When this folding camera is shut, its drop-down bed is the outer face that rubs on coats and hands, and it needs a covering. Measure from the bed's hinge axis and centre line. The flat aluminium face runs from 1.2 to 147.5 mm; it is 108 mm wide as far as 130.7 mm, then 82.4 mm wide to the end, where a knob sits in each corner. Three notches in the hinge edge run in to 4.2 mm at most: the middle one is 28 mm wide and runs in to 3.2 mm, and one on each side, from 38 to 41.3 mm off the centre line, runs in to 4.2 mm. The knobs stand 0.5 mm proud of the face. Six 4 mm rivet recesses, two 9 x 4 mm gear windows and three screw holes open in it and should be hidden; the rivet heads lie 0.3 mm below the surface. We make 1,000 cameras a year.

The covering has to grip, take rubbing and hide the openings without thickening the camera. Leather 0.5 mm thick does this and comes flush with the knobs. It is glued on, and since the rivet heads lie below the face they don't show as bumps.

The outline follows the bed, stepped in at the knobs. It stays 1 mm inside the sides, the steps and the front edge, so that none of these edges overhangs to be caught and peeled. At the hinge end it starts at 1.5 mm, 0.3 mm inside the metal's corners. Straight across the notches, its edge would hang free, by 1.7 mm in the middle one and 2.7 mm in the others, where a fingernail could lift it. So the outline is cut back to lie 1 mm clear of them: to 4.2 mm across the middle 30 mm, and to 5.2 mm between 37 and 42.3 mm on each side of the centre line. The rivet recesses stay covered. The outer corners have a 1 mm radius, because a sharp leather corner lifts first.

There are no holes: one plain piece covers recesses and windows alike. A steel-rule die cuts it in one stroke and costs little for 1,000 a year.

The part in CadQuery (millimetres):

```python
"""Bed leather."""

import cadquery as cq

LEATHER = 0.5
BED_LENGTH = 147.5
BED_HALF = 54
SHAFT_X = 138.2

# From the centre line outward, the hinge edge keeps 1 mm clear of the bed's notches
hinge_edge = [(4.2, 15), (1.5, 15), (1.5, 37), (5.2, 37), (5.2, 42.3), (1.5, 42.3)]
half = hinge_edge + [(1.5, BED_HALF - 1), (SHAFT_X - 8.5, BED_HALF - 1), (SHAFT_X - 8.5, 40.2), (BED_LENGTH - 1, 40.2)]

result = (
    cq.Workplane("XY")
    .polyline(half + [(x, -y) for x, y in half[::-1]])
    .close()
    .extrude(LEATHER)
    .edges("|Z")
    .fillet(1)
)
```
